A pinion climbs the rack on the left mast of a plastering machine. This guard keeps fingers and falling mortar away from it, from the front and from below. Datum: mast axis for X and Y (Y toward the wall), floor for Z with the carriage down, in mm.

- It fits between two plates with inner faces at x ±32, which carry it.
- Pinion: 63 across the teeth, axis along X at y −92.2, z 286.
- Mast: front face at y −50.8. Rack on it: x −4.3 to 24.3, out to y −66.7. Both slide past vertically; keep 3 clear.
- A guide roller below the pinion, 56 across, has its axis at y −79, z 192.
- The deck's underside is at z 378.5.
- No load beyond mortar and a stray hand.
- 200 a year.

Two sides need closing and the plates close two more, so one bend is enough: an L of 1.52 mm S235, 64 mm wide, welded between the plates and painted.

The floor has to pass between pinion and lower roller. The teeth reach down to z 254.5 and the roller up to z 220, so I put the underside at z 237.5. That is 17 mm over the roller, and leaves 15 mm between sheet and teeth. The upright has the same 15 mm in front of the teeth and ends 1 mm under the deck.

The floor's free edge follows the mast and rack. On the rack's outer side it runs on to y −53.8; from there to the inner plate it steps back to y −69.7. Both edges keep the 3 mm asked for. A straight edge clear of the rack would leave a gap of nearly 19 mm to the mast, wide enough for a finger.

CAD program (CadQuery, mm):

```python
"""Pinion guard."""

import cadquery as cq

T_SKIN = 1.52
MAST_D = 101.6
MODULE = 3
RACK_W = 28.575
RACK_H = 15.875
RACK_IN = 10  # each rack lies along its mast's inner edge, and leaves a track for the front rollers
DECK_Z = 380
WALL_TOP = DECK_Z - T_SKIN
CHEEK_GAP, GUARD_GAP = 32, 3
PINION_TEETH = 19
PINION_R = MODULE * PINION_TEETH / 2
SHAFT_Y, SHAFT_Z = -MAST_D / 2 - RACK_H + MODULE - PINION_R, 286

# Keeps fingers and mortar from the left pinion: its floor follows mast and rack
y, z = SHAFT_Y - PINION_R - 20, SHAFT_Z - PINION_R - 20
top, front = WALL_TOP - 1, -MAST_D / 2 - GUARD_GAP
guard = (
    cq.Workplane("YZ")
    .polyline([
        (y, top), (y, z), (front, z),
        (front, z + T_SKIN), (y + T_SKIN, z + T_SKIN), (y + T_SKIN, top),
    ])
    .close()
    .extrude(CHEEK_GAP, both=True)
)
guard = guard.edges("|X").edges(cq.selectors.NearestToPointSelector((0, y + T_SKIN, z + T_SKIN))).fillet(T_SKIN)
guard = guard.edges("|X").edges(cq.selectors.NearestToPointSelector((0, y, z))).fillet(2 * T_SKIN)

x0, y0 = RACK_IN - RACK_W / 2 - GUARD_GAP, -MAST_D / 2 - RACK_H - GUARD_GAP
notch = (
    cq.Workplane("XY", origin=(x0, y0, z))
    .box(2 * CHEEK_GAP - x0, -y0, T_SKIN, centered=False)
    .edges("|Z")
    .fillet(2)
)

result = guard.cut(notch)
```
